A square steel post, 24 mm outside and 20 mm inside, telescopes in a tube of 26 mm bore to set the handle height of an exercise machine. This part covers the cut edge of the post's foot and guides it in the tube without rattle or scraped paint. The post offers two 5 mm holes, in its front and rear walls, 11 mm from the end; the outer tube has a low weld seam down the middle of one wall. When the handle is load-tested, the foot presses fore or aft with about 1.6 kN. If the post is drawn up too far, this part must catch under a guide whose bore is 24.3 mm square. 60,000 are needed each year, fitted by hand.

Sliding on painted steel without grease, and snapping in by hand, both suit nylon, so this is a PA6 injection moulding.

The head is 25.7 mm square and 10 mm high, with 0.15 mm of play a side in the tube. It is 1.4 mm wider than the upper guide's bore, so it can't pass. Less its corners and groove, one face bears on about 157 mm²: 1,600 N gives 10 MPa.

Each face has a groove 5 mm wide and 0.7 mm deep. Only one is needed to clear the weld seam, but with four the plug fits whichever way the tube is turned.

An 18 mm skirt with 1.8 mm walls enters the post. Two ramped pips, 0.6 mm high, snap into its holes. The middle is open and the head is cored out, which keeps the walls between 1.8 and 2.8 mm, with about 3.6 mm across the head's corners, and avoids sinks.

The part in OpenSCAD (millimetres):

```openscad
// Tail plug.

$fn = 96;

SLIDER = [30, 30, 2];
POST = [24, 24, 2];
SLIDER_BORE = SLIDER[0] - 2 * SLIDER[2];
POST_BORE = POST[0] - 2 * POST[2];
SKIRT_LEN = 18;
PIP_DROP = 11;
// guides the post's foot in the slider
TAIL_SIDE = SLIDER_BORE - 0.3;
TAIL_HEAD = 10;
TAIL_WALL = 2;
// grooves in the tail plug clear the tube's weld seam
SEAM_DEEP = 0.7;
SEAM_WIDE = 5;
eps = 0.01;

// side and r are those at z = 0; a positive taper narrows towards +z
module rounded_square(side, r, height, taper) {
    c = side / 2 - r;
    hull()
        for (x = [-c, c], y = [-c, c])
            translate([x, y, 0])
                cylinder(h = height, r1 = r, r2 = r - height * tan(taper));
}

module pip(skirt) {
    translate([0, skirt / 2, -PIP_DROP])
        rotate([90, 0, 90])
            linear_extrude(height = 3, center = true)
                polygon([[-0.3, -1.9], [0.6, 1.2], [0.6, 1.9], [-0.3, 1.9]]);
}

// z = 0 is the cut end of the post's foot, and +z points down, out of the post;
// two ramped pips on the skirt snap into the post's holes.
module tube_insert(head, height, draft, r, skirt, bore) {
    difference() {
        union() {
            rounded_square(head, r, height, draft);
            mirror([0, 0, 1])
                rounded_square(skirt, 1.5, SKIRT_LEN, 0.5);
            pip(skirt);
            mirror([0, 1, 0])
                pip(skirt);
        }
        // hollow
        translate([0, 0, -SKIRT_LEN - eps])
            rounded_square(bore, 2.6, SKIRT_LEN + height + 2 * eps, -0.5);
    }
}

module pocket() {
    translate([0, 0, TAIL_WALL])
        rounded_square(POST_BORE, 1.5, TAIL_HEAD, -1);
}

flare = 2 * TAIL_HEAD * tan(0.5);  // the grooves widen towards +z

module grooves() {
    for (a = [0 : 90 : 270])
        rotate([0, 0, a])
            translate([TAIL_SIDE / 2, 0, -eps])
                linear_extrude(
                    height = TAIL_HEAD + 2 * eps,
                    scale = [1 + flare / (2 * SEAM_DEEP), 1 + flare / SEAM_WIDE]
                )
                    square([2 * SEAM_DEEP, SEAM_WIDE], center = true);
}

difference() {
    tube_insert(TAIL_SIDE, TAIL_HEAD, 0.5, 2.5, POST_BORE, POST_BORE - 2 * TAIL_WALL);
    pocket();
    grooves();
}
```
